Design the sleeve that joins a wheelchair's drive wheel to its gearbox shaft, at 4,000 a year. Measured from the shaft's shoulder, the 20 mm seat is 39 mm long and is followed by an M12 thread, whose lock nut bears on a 24 mm washer; a 6 x 6 mm parallel key, 31 mm long, stands 2.5 mm proud of the shaft. At its outer end the sleeve is welded into an 8 mm steel flange with a 36.2 mm bore, to which the wheel is bolted, and it passes on up to 100 N m in both directions, outdoors and in the wet.

Torque sets the key's side pressure: 100 N m at a 10 mm radius is 10 kN, over 31 x 2.5 mm of key, or 129 MPa. S355 takes that and welds readily to the flange, so no harder steel is needed.

The sleeve is turned from bar, 36 mm outside to fill the flange's bore, and bored a little under size. It is reamed to 20 mm and broached for the key only once it is welded into the flange, as the weld draws the bore in. The keyway reaches 12.8 mm from the centre. That leaves 0.3 mm over the key, and 5.2 mm of wall outside it.

It is 40 mm long on a 39 mm seat. The nut's washer therefore bears on the sleeve and not on the end of the seat, and clamps the sleeve firmly against the shaft's shoulder. Both outer edges have a 1 mm chamfer.

The model, in build123d:

```python
"""Hub. z = 0 is the flange's inner face, and z points outward; the shaft's shoulder lies at z = -32."""

import math
from build123d import *

Z = Vector(0, 0, 1)
ADD = Mode.ADD
CUT = Mode.SUBTRACT
sin, cos, tan = (lambda a, f=f: f(math.radians(a)) for f in (math.sin, math.cos, math.tan))
HUB_T, HUB_D, HUB_BACK, SHAFT_D, KEY, KEYWAY = 8, 36, -32, 20, 6, 12.8  # parallel key DIN 6885 6 x 6


def outline(points):
    """A face on XY through corners (x, y) or (x, y, radius)."""
    spots, ends = [Vector(*p[:2]) for p in points], []
    for k, (spot, p) in enumerate(zip(spots, points)):
        back, on = spots[k - 1] - spot, spots[(k + 1) % len(spots)] - spot
        half = back.get_angle(on) / 2
        if len(p) < 3 or not p[2] or half > 89.8:
            ends.append((spot,))
            continue
        room = [v.length * (0.49 if len(q) > 2 and q[2] else 0.98) for v, q in ((back, points[k - 1]), (on, points[(k + 1) % len(spots)]))]
        run, back, on = min(p[2] / tan(half), *room), back.normalized(), on.normalized()
        ends.append((spot + back * run, spot + (back + on).normalized() * run * (1 - sin(half)) / cos(half), spot + on * run))
    edges = []
    for here, there in zip(ends, ends[1:] + ends[:1]):
        edges += [Edge.make_three_point_arc(*here)] if len(here) > 1 else []
        edges.append(Edge.make_line(here[-1], there[0]))
    return Face(Wire(edges))


def box(x0, x1, y0, y1, r=0):
    return [(x0, y0, r), (x1, y0, r), (x1, y1, r), (x0, y1, r)]


def sketch(shape):
    return shape if isinstance(shape, Face) else outline(shape)


def upright(shape, z0, z1, mode=ADD):
    """Extrudes a sketch of the plan (x, y)."""
    extrude(Pos(0, 0, z0) * sketch(shape), z1 - z0, dir=Z, mode=mode)


def lathe(profile, mode=ADD):
    revolve(Plane.XZ * outline(profile), Axis.Z, mode=mode)


with BuildPart() as part:
    lathe([(SHAFT_D / 2, HUB_BACK), (HUB_D / 2 - 1, HUB_BACK), (HUB_D / 2, HUB_BACK + 1), (HUB_D / 2, HUB_T - 1), (HUB_D / 2 - 1, HUB_T), (SHAFT_D / 2, HUB_T)])
    upright(box(0, KEYWAY, -KEY / 2, KEY / 2), HUB_BACK, HUB_T, CUT)

result = part.part
```
